Main body of a prosthetic right hand, ten a year. From the wrist face's middle, x runs to the fingers, y to the thumb, z out of the back.
- Wrist: oval spigot 46 x 34 mm, 11 mm long; keys 4 x 1.5 mm at 215° and 270° (from y to z); M3 screws at x = 5.5, 240° and 300°.
- Knuckles (x, y, z; turns about z, y, x): index 98, 28, -23; 16, 8, 1°. Middle 102, 5, -21.5; 10, 6, -5°. Ring 96.5, -15, -20; 5, -2, 0°. Little 90, -32, -17; -3, -5, 0°. Thumb 44.5, 57.5, -29; 76, 14, -48°.
- Joints: 90°, on knobs of 2.2 mm radius, with rubber strips 8 x 2 mm (little 7.5 x 1.5).
- Five actuators: 36.5 x 15 x 21.5 mm, 6 mm rod, 20 mm stroke, 50 N through 0.4 mm cords.
- A removable cover closes the back; a tray holds the actuators down.
- Palm pad: rubber, 26 x 26 x 2 mm, glued into a seat whose floor has its middle at 70, -3, -31.
- Bag: 12.3 N per finger.

Five actuators have to fit under a hand-shaped skin. Four stand side by side, about 16 mm apart at the rear, which leaves roughly 1 mm there between 15 mm cases. That is too thin for walls, so they share one pocket, with a round cradle 2 mm deep under each. The thumb's actuator lies flat below them. A cord's pull drives its case forward, and the pocket's front wall takes that thrust.

Each cord runs in a straight 1.2 mm way from pocket to knuckle, with a flared mouth. Straight ways can be drilled clear after printing. The thumb's way ends on its rod's axis, so the cord pulls the rod straight.

At each knuckle the palm has cups for the knobs and a slot for the rubber strip. A notch on the palm side closes at full curl.

PA12 powder printing makes these crossing pockets in one piece. The palm stands on its wrist, so the spigot's seat stays true.

CAD program (FreeCAD, mm):

```python
"""Palm."""

import math
import FreeCAD as App
import Part
from FreeCAD import Vector

CLOSED = 1 / 6  # how far the actuators have drawn in
PLAY, FIT = 0.2, 0.4  # at a seam between printed pieces; across a pocket or spigot, whose sintered faces stray 0.15
SMALL_PILOT, SMALL_CLEAR, SMALL_HEAD = 1.8, 2.4, 4.8  # 2.2 mm thread-forming screws
M3_CLEAR = 3.4
M3_HEAD = 6.2
SPIGOT_OVAL = (23, 17)
SPIGOT_LONG = 11
KEY_ANGLES, KEY = (215, 270), (4, 1.5)
WRIST_SCREW_X, WRIST_SCREW_SEAT = 5.5, 2.4
PALM_SCREW_ANGLES = (240, 300)
PALM_ROWS = [
    (0, -27, 27, -21, 21, 2, 2, 2, 2, 0, 0),
    (13, -32, 35, -29.5, 19.5, 2.1, 2.5, 2.8, 2.8, -6, 0),
    (27, -35, 41, -36.5, 17.5, 2, 2.8, 3.2, 3.2, -11, 0),
    (43, -37, 44.5, -39.5, 14, 2.1, 3, 2.8, 3, -14, 0),
    (59, -38.5, 43.5, -37, 10.5, 2.1, 3.2, 2.6, 2.6, -16, 1),
    (73, -39, 41.5, -33, 5, 2.4, 3.2, 2.7, 2.5, -13, 5),
    (85, -39.5, 39, -29.5, -3.5, 3, 3.3, 2.9, 2.8, -8, 9),
    (96, -39.5, 35, -28.5, -11, 3.7, 3.5, 3.1, 2.5, -4, 12),
    (108, -40.5, 29, -29.5, -16, 4.3, 3.9, 3.4, 2.4, 1, 16),
]
PALM_POINTS, VALLEY = 56, (1.4, 6, 13)  # depth, width and length of the hollows between the knuckles
THENAR_SPLAY, THENAR_TILT = 68, 4  # the ball of the thumb
THENAR_ROWS = [(-46, -15, 10, 0, 12), (-37, -22, 16, -8, 13), (-28, -24, 18, -12, 13.5), (-19, -21, 17, -13, 13), (-11, -15, 14, -12.2, 12), (-4, -12, 12, -11.2, 11.2), (3, -10.8, 10.8, -10.8, 10.8)]
PARTING_AT, PARTING_SLOPE = -4.8, (0.12, 0.075)  # the seam runs along both sides, and falls so much along and across to end in the knuckles' slits
BAY_DROP, BAY_PITCH, BAY_ROLL = 6, 14, -7
ACTUATOR = (36.5, 15, 21.5)
ROD_AXIS = 4.5
EYE_SPAN = 42
STROKE = 20
LUG = (2.75, 5, 2.5)  # eye behind the case, width, radius
ROD_WAY, LOOP_ROOM = 8, 1.5  # room for the tendon beside the rod and ahead of it
TAIL, TAIL_AT = (75, 6, 0.3), 7  # the actuator's flat flex leaves its rear face so far above the rod
THUMB_TAIL_WAY = [(10, -8), (17, -8), (20, -11.2), (32, -11.2), (32, 22), (10, 22)]  # the slot in which the thumb's flex rises
CRADLE = 2  # depth of the round seat under each case
POSTS, POST_D = [(19, 16.8), (61.5, -18.5), (65, 16)], 5.6
LEAD_SOCKETS = {"index": (44, 20, 90), "middle": (68, 6.5, 0), "ring": (68, -7.5, 0), "little": (29, -21.5, 270), "thumb": (14, -12, 180)}
BACK_BOSSES, BACK_BOSS_D, BACK_BOSS_FOOT, BACK_SCREW_SEAT = [(74, -21), (77, 15.5)], 5.6, 0.5, -3
DIGITS = {
    "index": ((98, 28, -23), (16, 8, 1), (32, 18, 21), 17, (23, 24.9, 0)),
    "middle": ((102, 5, -21.5), (10, 6, -5), (36, 19, 28), 17.5, (25, 8.7, -4)),
    "ring": ((96.5, -15, -20), (5, -2, 0), (33, 19, 26), 16.5, (20.5, -7.1, -6.5)),
    "little": ((90, -32, -17), (-3, -5, 0), (25, 17, 19), 14.5, (17, -23.3, -6.5)),
    "thumb": ((44.5, 57.5, -29), (76, 14, -48), (36, 29), 22, (31.5, -16.1, 75)),
}
FINGERS = list(DIGITS)[:4]
JOINT_RANGE = (90, 90, 60)
JOINT_WIDTH = (1, 0.93, 0.85)  # of a digit's width, at each joint
SLIT, KNUCKLE_ROOM = 0.15, 0.8  # the palm keeps so far from a finger's flank
WEBS = {"index": (0, 1, 2), "middle": (0, 1, 2), "ring": (0, 1, 2), "little": (1, 1, 2), "thumb": (0, 0)}  # the rubber strip, or web, at each joint from the knuckle on: its place in the WEB_ rows below
WEB_WIDE, WEB_THICK, WEB_TAB = (8, 7.5, 6.5), (2, 1.5, 1.5), (5, 4.2, 3.8)
WEB_SPAN, WEB_RISE, WEB_ROOM = (7, 4.5, 3), (1.5, 1.4, 1.2), 1  # the walls in which a web's ends sit, from the axis; room for its arch
PRELOAD = (30, 24, 16)  # between the slots of a straight digit; the webs open it with 7.5, 3 and 2 N mm, and are strained 17 % at most
WEB_BARB = 0.7
WEB_NECK = 1.4
KNOB_R, KNOB_PLAY, CUP_LIP, CHEEK = 2.2, 0.3, 1.6, 0.9
TENDON_WAY = 1.2
TENDON_FLARE = 0.3
PALM_WAY = 10
KNUCKLE_MOUTHS = {"index": (8, 3.4), "middle": (8, 3.4), "ring": (8, 3.4), "little": (7, 3.2), "thumb": (7, 3)}
PALM_PAD, PALM_PAD_AT, PALM_PAD_LEAN = (26, 26, 2), (70, -3, -31), (-11, -15)


def pos(x=0, y=0, z=0):
    return App.Placement(Vector(x, y, z), App.Rotation())


def rot(x, y, z):
    turn = App.Rotation(Vector(1, 0, 0), x) * App.Rotation(Vector(0, 1, 0), y) * App.Rotation(Vector(0, 0, 1), z)
    return App.Placement(Vector(0, 0, 0), turn)


def moved(shape, frame):
    return shape.transformed(frame.toMatrix())


def polygon(points):
    """A face in XY."""
    corners = [Vector(x, y, 0) for x, y in points]
    return Part.Face(Part.makePolygon(corners + corners[:1]))


def prism(points, z0, z1):
    return polygon(points).translated(Vector(0, 0, z0)).extrude(Vector(0, 0, z1 - z0))


UPRIGHT = rot(90, 0, 0)  # takes a profile in XY to XZ
BAY = pos(0, 0, -BAY_DROP) * rot(0, BAY_PITCH, 0) * rot(BAY_ROLL, 0, 0)
PARTING = App.Placement(Vector(0, 0, PARTING_AT), App.Rotation(Vector(0, 0, 1), Vector(*PARTING_SLOPE, 1)))


def between(rows, x):
    """The row at x, on a smooth curve through the rows."""
    x = min(max(x, rows[0][0]), rows[-1][0])
    k = max(i for i, row in enumerate(rows[:-1]) if row[0] <= x)
    before, a, b, after = rows[max(k - 1, 0)], rows[k], rows[k + 1], rows[min(k + 2, len(rows) - 1)]
    step = b[0] - a[0]
    t = (x - a[0]) / step
    return [
        (1 + 2 * t) * (1 - t) ** 2 * p + t * t * (3 - 2 * t) * q + step * t * (1 - t) * ((1 - t) * (q - o) / (b[0] - before[0]) - t * (r - p) / (after[0] - a[0]))
        for o, p, q, r in zip(before, a, b, after)
    ]


def steps(start, end, count):
    return [start + (end - start) * k / count for k in range(count + 1)]


def bell(x, long):
    return math.exp(-((x / long) ** 2))


def outline(x, y0, y1, z0, z1, below=2, above=2, lean=0, skew=0, count=20):
    """Points round a section across x. Its fullness below and above is 2 for an ellipse, and more for a squarer shape; a pair holds toward -y and +y."""
    points = []
    for turn in steps(0, 2 * math.pi, count)[:-1]:
        c, s = -math.sin(turn), -math.cos(turn)
        n = above if s > 0 else below
        n = n[c > 0] if isinstance(n, (tuple, list)) else n
        reach = (abs(c) ** n + abs(s) ** n) ** (-1 / n)
        y, z = reach * c * (y1 - y0) / 2, reach * s * (z1 - z0) / 2
        points.append(Vector(x + y * skew / 100, (y0 + y1) / 2 + y, (z0 + z1) / 2 + z + y * lean / 100))
    return points


def loop(points):
    curve = Part.BSplineCurve()
    curve.interpolate(Points=points, PeriodicFlag=True, Parameters=[float(k) for k in range(len(points) + 1)])
    return Part.Wire([curve.toShape()])


def lofted(sections):
    return Part.makeLoft(sections, True, False, False, 8)


def on_oval(x, a, b, angle):
    """A frame on an ellipse across x, with its z pointing outward."""
    c, s = math.cos(math.radians(angle)), math.sin(math.radians(angle))
    return pos(x, a * c, b * s) * rot(math.degrees(math.atan2(-b * c, a * s)), 0, 0)


def spot(frame, x=0, y=0, z=0):
    return frame.multVec(Vector(x, y, z))


def knuckle(digit):
    at, (splay, tilt, roll), *_ = DIGITS[digit]
    return pos(*at) * rot(0, 0, splay) * rot(0, tilt, 0) * rot(roll, 0, 0)


def tendon_mouth(digit, side):
    reach, depth = KNUCKLE_MOUTHS[digit]
    return side * reach, 0, -depth


def inward(mouth, other):
    """A frame at one mouth of a tendon's way, with z into it."""
    return App.Placement(mouth, App.Rotation(Vector(0, 0, 1), other - mouth))


def girth(digit, joint):
    """Half width."""
    return DIGITS[digit][3] * JOINT_WIDTH[joint] / 2


def notch(joint, side, lane=(-30, 30), deep=16, reach=30):
    """All that lies across a joint from the piece on that side: a slit on the back, and a notch that shuts at full curl."""
    slope = math.tan(math.radians(JOINT_RANGE[joint] / 2 + 1))
    corners = [(SLIT, reach), (SLIT, 0), (SLIT + deep * slope, -deep), (-reach, -deep), (-reach, reach)]
    return moved(prism([(side * x, z) for x, z in corners], -lane[1], -lane[0]), UPRIGHT)


def on_flanks(joint, inner, outer, start=0, arc=360, play=0, reach=14):
    """Part of a ring round a joint's axis, outside each cheek. Angles count from ahead toward the palm."""
    cheek = (WEB_WIDE[joint] + FIT) / 2 + CHEEK + play
    rings = []
    for side in (1, -1):
        profile = polygon([(inner, side * cheek), (outer, side * cheek), (outer, side * reach), (inner, side * reach)])
        rings.append(moved(profile, rot(0, start, 0)).revolve(Vector(0, 0, 0), Vector(0, 1, 0), arc))
    return rings


def web_seat(joint, side):
    """Room for half a web and its tendon between the cheeks, and the slot with a lead-in and two shoulders that takes its end."""
    span, rise, half, tab = WEB_SPAN[joint], WEB_RISE[joint], (WEB_THICK[joint] + PLAY) / 2, WEB_TAB[joint]
    floor = [(0, -1.5 * half), (half, -half), (tab, -half)]  # eased where the web bends over its lip
    roof = [(tab, half), (0.4, half), (-0.6, half + 0.4)]
    slot = pos(side * span, rise) * rot(0, 0, 90 - side * (90 + PRELOAD[joint] / 2))
    wide = (WEB_WIDE[joint] + FIT) / 2
    room = Part.makeBox(2 * span, 14, 2 * wide, Vector(-span, rise + WEB_THICK[joint] / 2 + WEB_ROOM - 14, -wide))
    end = moved(prism([(x, side * z) for x, z in (*floor, *roof)], -wide, wide), slot)
    wide = WEB_WIDE[joint] / 2 + WEB_BARB + PLAY / 2
    barbs = moved(Part.makeBox(tab - WEB_NECK, 2 * half, 2 * wide, Vector(WEB_NECK, -half, -wide)), slot)
    return moved(room.fuse([end, barbs]).removeSplitter(), UPRIGHT)


def cup_end(joint, deep=16, lane=(-30, 30), reach=14):
    """What is cut from the piece that carries a segment, beside its web's seat: it keeps a lip under each cup."""
    gap = notch(joint, -1, lane, deep)
    gap = gap.cut(on_flanks(joint, KNOB_R, KNOB_R + KNOB_PLAY + CUP_LIP, 90, 90, PLAY, reach))
    return gap.fuse(on_flanks(joint, 0, KNOB_R + KNOB_PLAY, reach=reach + CUP_LIP)).removeSplitter()


def tendon_bore(long, span=None):
    """From a flared mouth along z. With a span, the way has a sunk flare at both its walls, so far apart."""
    bore, mouth = TENDON_WAY / 2, TENDON_WAY / 2 + TENDON_FLARE
    if span is None:
        flares = [(mouth, 0), (bore, TENDON_FLARE)]
    else:
        flares = [
            (mouth, TENDON_FLARE),
            (bore, 2 * TENDON_FLARE),
            (bore, span - 2 * TENDON_FLARE),
            (mouth, span - TENDON_FLARE),
            (mouth, span + TENDON_FLARE),
            (bore, span + TENDON_FLARE),
        ]
    profile = polygon([(0, -2 * TENDON_FLARE), (mouth, -2 * TENDON_FLARE), *flares, (bore, long), (0, long)])
    return moved(profile, UPRIGHT).revolve(Vector(0, 0, 0), Vector(0, 0, 1), 360)


def tendon_gate(digit, side):
    """The slot ahead of a knuckle's sunk mouth, in which the tendon swings as the finger curls."""
    x, _, z = tendon_mouth(digit, side)
    wide = TENDON_WAY + 2 * (TENDON_FLARE + KNOB_PLAY)
    return Part.makeBox(abs(x), wide, 8, Vector(min(x, 0), -wide / 2, z + wide / 2 - 8))


def pad_radius(size):
    return min(size[:2]) / 4


def actuator_frame(digit):
    """On the rod's axis at the rear of the case, in the hand. The thumb's actuator lies flat under the other four."""
    x, y, yaw = DIGITS[digit][4]
    if digit == "thumb":
        return BAY * pos(x, y, -ACTUATOR[1] / 2 - PLAY) * rot(0, 0, yaw) * rot(90, 0, 0)
    return BAY * pos(x, y, ROD_AXIS) * rot(0, 0, yaw)


EYE_OUT = EYE_SPAN - LUG[0] + STROKE
EYE_NOW = EYE_OUT - STROKE * CLOSED
ROD_WAY_END = EYE_OUT + LUG[2] + LOOP_ROOM
THUMB_FAIRLEAD = spot(actuator_frame("thumb"), ROD_WAY_END)
TRAY_AT = ACTUATOR[2] + PLAY / 2
PALM_PAD_FRAME = pos(*PALM_PAD_AT) * rot(0, PALM_PAD_LEAN[1], 0) * rot(180 + PALM_PAD_LEAN[0], 0, 0)


def actuator_room(digit):
    """Pocket for the case, its lug and its rod, open toward the back of the hand. Its front wall takes the tendon's pull, so the lug needs no pin."""
    long, wide, high = ACTUATOR
    flat = digit == "thumb"
    y0, y1, floor = (ROD_AXIS - high, ROD_AXIS, wide / 2) if flat else (-wide / 2, wide / 2, ROD_AXIS)
    case = Part.makeBox(long + FIT, y1 - y0 + FIT, 30, Vector(-FIT, y0 - FIT / 2, -floor))
    case = case.makeFillet(3.8, [e for e in case.Edges if e.BoundBox.XLength > 1 and e.CenterOfMass.z < 1 - floor])
    rear = -LUG[0] - LUG[2] - FIT
    ways = [
        Part.makeBox(EYE_NOW + LUG[0] + 2 * (LUG[2] + FIT), ROD_WAY, 20, Vector(rear, -ROD_WAY / 2, 0)),
        Part.makeCylinder(ROD_WAY / 2, ROD_WAY_END - rear, Vector(rear, 0, 0), Vector(1, 0, 0)),
    ]
    if flat:  # its flex goes round the lug and along the case
        foot = -TAIL[1] / 2 - FIT
        ways.append(prism([(9, 0), (9, 7), (-7, 7), (-7, -4), (-3, -TAIL_AT - 1.5), (0, -TAIL_AT - 1.5)], foot, foot + 30))
    room = case.fuse(ways).removeSplitter()
    return moved(room, actuator_frame(digit) * rot(-90 if flat else 0, 0, 0))


def motor_bay():
    """One pocket over the cradles of the four cases, which stand too close for walls between them."""
    frames, half = [BAY.inverse() * actuator_frame(digit) for digit in FINGERS], ACTUATOR[1] / 2 + 0.3
    fronts = [spot(frame, ACTUATOR[0], y) for frame in frames for y in (half, -half)]
    rears = [spot(frame, -FIT, y) for frame in frames for y in (half, -half)]
    return moved(prism([(corner.x, corner.y) for corner in fronts[::-1] + rears], CRADLE, CRADLE + 30), BAY)


def palm_way(digit):
    """At the knuckle's mouth of the tendon's straight way through the palm, with z toward the rod's eye when it is drawn in, or toward the thumb's fairlead."""
    aim = THUMB_FAIRLEAD if digit == "thumb" else spot(actuator_frame(digit), EYE_OUT - STROKE)
    return inward(spot(knuckle(digit), *tendon_mouth(digit, -1)), aim)


def palm_outline(x):
    """Points round the skin, which sinks a little between the knuckles."""
    row, (deep, wide, long) = between(PALM_ROWS, x), VALLEY
    gaps = [(Vector(*DIGITS[a][0]) + Vector(*DIGITS[b][0])) * 0.5 for a, b in zip(FINGERS, FINGERS[1:])]
    sink = lambda p: sum(deep * bell(p.y - gap.y, wide) * bell(min(p.x - gap.x, 0), long) for gap in gaps if p.z > gap.z)
    return [p - Vector(0, 0, sink(p)) for p in outline(*row[:5], row[5:7], row[7:9], *row[9:], PALM_POINTS)]


def palm_body():
    """The skin from the wrist to the fingers."""
    end = PALM_ROWS[-1][0]
    return lofted([loop(palm_outline(x)) for x in steps(0, end, round(end / 7))])


def knuckle_lane(digit):
    """Across a knuckle's notch. It stops beside the finger where the next knuckle stands further forward."""
    half = girth(digit, 0)
    return {"index": (-half - 4, 20), "middle": (-20, half + 4)}.get(digit, (-20, half + KNUCKLE_ROOM))


def hand_skin():
    """One skin from the wrist to the slits of the four knuckles."""
    skin = palm_body()
    for digit in FINGERS:
        cup = cup_end(WEBS[digit][0], 16, knuckle_lane(digit), girth(digit, 0) + KNUCKLE_ROOM)
        skin = skin.cut(moved(cup, knuckle(digit)))
    a, b = (half + FIT / 2 for half in SPIGOT_OVAL)
    oval = Part.Ellipse(Vector(0, a, 0), Vector(0, 0, b), Vector(0, 0, 0))
    return skin.cut(Part.Face(Part.Wire([oval.toShape()])).extrude(Vector(SPIGOT_LONG + 1, 0, 0)))


thenar = lofted([loop(outline(*row)) for row in THENAR_ROWS])
thenar = moved(thenar, pos(*DIGITS["thumb"][0]) * rot(0, 0, THENAR_SPLAY) * rot(0, THENAR_TILT, 0))
palm = hand_skin().fuse(thenar.cut(moved(cup_end(0, deep=30), knuckle("thumb"))))
palm = palm.cut(moved(Part.makeBox(600, 600, 300, Vector(-300, -300, 0)), PARTING))
palm = palm.cut(motor_bay().fuse([actuator_room(digit) for digit in DIGITS]).removeSplitter())
palm = palm.cut(moved(web_seat(WEBS["thumb"][0], -1), knuckle("thumb")))

bores = [moved(tendon_bore(PALM_WAY), palm_way(digit)) for digit in FINGERS]
thumb_way = palm_way("thumb")  # this way slants to both its walls, so its flares are sunk
bores.append(moved(tendon_bore(PALM_WAY, (THUMB_FAIRLEAD - thumb_way.Base).Length), thumb_way))
palm = palm.cut(bores)
palm = palm.cut([moved(tendon_gate(digit, -1), knuckle(digit)) for digit in FINGERS])

for digit in FINGERS:  # the cover is the roof over each knuckle's web
    web = WEBS[digit][0]
    span, wide = WEB_SPAN[web], WEB_WIDE[web] + FIT
    opening = Part.makeBox(2 * span, wide, 10, Vector(-span, -wide / 2, 0))
    palm = palm.cut(moved(web_seat(web, -1).fuse(opening).removeSplitter(), knuckle(digit)))

long, wide = PALM_PAD[0] + FIT, PALM_PAD[1] + FIT
pad = Part.makeBox(long, wide, 10, Vector(-long / 2, -wide / 2, 0))
pad = pad.makeFillet(pad_radius(PALM_PAD), [e for e in pad.Edges if e.BoundBox.ZLength > 5])
palm = palm.cut(moved(pad, PALM_PAD_FRAME))

tail_way = prism(THUMB_TAIL_WAY, -TAIL[1] * 0.75, TAIL[1] * 0.75)
palm = palm.cut(moved(tail_way, BAY * pos(0, LEAD_SOCKETS["thumb"][1]) * UPRIGHT))

palm = palm.fuse([moved(Part.makeCylinder(POST_D / 2, TRAY_AT), BAY * pos(x, y)) for x, y in POSTS])
palm = palm.cut([moved(Part.makeCylinder(SMALL_PILOT / 2, 9), BAY * pos(x, y, TRAY_AT - 9)) for x, y in POSTS])

for x, y in BACK_BOSSES:
    frame = BAY * pos(x, y)
    palm = palm.cut(moved(Part.makeCylinder(BACK_BOSS_D / 2 + PLAY, 20, Vector(0, 0, BACK_BOSS_FOOT)), frame))
    palm = palm.cut(moved(Part.makeCylinder(SMALL_CLEAR / 2, 10, Vector(0, 0, -5)), frame))
    palm = palm.cut(moved(Part.makeCylinder(SMALL_HEAD / 2, 20, Vector(0, 0, BACK_SCREW_SEAT - 20)), frame))

for angle in KEY_ANGLES:
    wide, high = KEY[0] + FIT, 2 * KEY[1] + FIT
    key = Part.makeBox(SPIGOT_LONG, wide, high, Vector(0, -wide / 2, -high / 2))
    palm = palm.cut(moved(key, on_oval(0, *SPIGOT_OVAL, angle)))

for angle in PALM_SCREW_ANGLES:
    frame = on_oval(WRIST_SCREW_X, *SPIGOT_OVAL, angle) * pos(0, 0, WRIST_SCREW_SEAT)
    palm = palm.cut(moved(Part.makeCylinder(M3_HEAD / 2, 12), frame))
    palm = palm.cut(moved(Part.makeCylinder(M3_CLEAR / 2, 4, Vector(0, 0, -4)), frame))

result = palm
Part.show(result)
```
